A lift-off barrier lies across a cart's deck and has a post at each end, just outside the deck's edge. Pins normally hold the barrier; if they are not engaged, an extension under each post must catch the deck's edge before the barrier can slide off sideways. Take the top of the deck's mat as datum. The post, a 60 × 60 × 6 mm steel tube, ends there, with its inner face 15 mm outside the deck's edge. The deck plate lies from 10 to 18 mm below the datum. The pins are welded under the barrier's beam, which rests on the mat, and reach 103 mm below the datum. The load can push one barrier sideways with 1.3 kN, which is half of 5 t on a slope of 3 degrees. A welded plate will close the lower end. Needed: 240 a year.

The simplest extension is more of the same tube: 60 × 60 × 6 mm in S235, sawn square and butt-welded under the post. The walls meet edge to edge, so the weld runs all round and the outside stays flush.

The length is 140 mm. The deck plate ends 18 mm below the datum, so 122 mm of tube still stands below it. A barrier whose pins stand on the mat sits 103 mm too high, and the tube then still reaches 19 mm below the deck plate, so the barrier stays caught. A tube of 50 mm would hold only a barrier that rides up a little: with the pins on the mat it would end 53 mm above the mat, clear of the deck's edge.

Strength does not set the section. The tube has about 1,230 mm² of steel, and 1.3 kN of side force gives an average shear of 1 MPa. At a length of 140 mm the force also bends the tube, with up to 1.3 kN × 121 mm = 157 N m, or 8 MPa. A thinner tube would carry that too, but it would not match the post's walls at the weld. No holes are needed.

The model, in OpenSCAD:

```openscad
// Post foot. The stub that is butt-welded under a post and hangs beside the deck's edge.
//
// Drawn lying along x, with its middle at the origin. In use it stands upright, and its upper end is at the mat's top.
// The heights below are measured from the floor.

$fn = 96;

eps = 0.01;

deck_t = 7.94;
frame_top = 432;
mat_t = 10;
deck_top = frame_top + deck_t;
mat_top = deck_top + mat_t;
tube = [60, 60, 6, 9];  // wide, high, wall, corner radius
post_low = 310;  // still below the deck plate when the barrier's pins stand on the mat

post_foot_l = mat_top - post_low;

module rounded_rectangle(w, h, r) {
    offset(r = r)
        square([w - 2 * r, h - 2 * r], center = true);
}

module tube_section(w, h, wall, r) {
    difference() {
        rounded_rectangle(w, h, r);
        rounded_rectangle(w - 2 * wall, h - 2 * wall, r - wall);
    }
}

rotate([90, 0, 90])
    linear_extrude(height = post_foot_l, center = true)
        tube_section(tube[0], tube[1], tube[2], tube[3]);
```
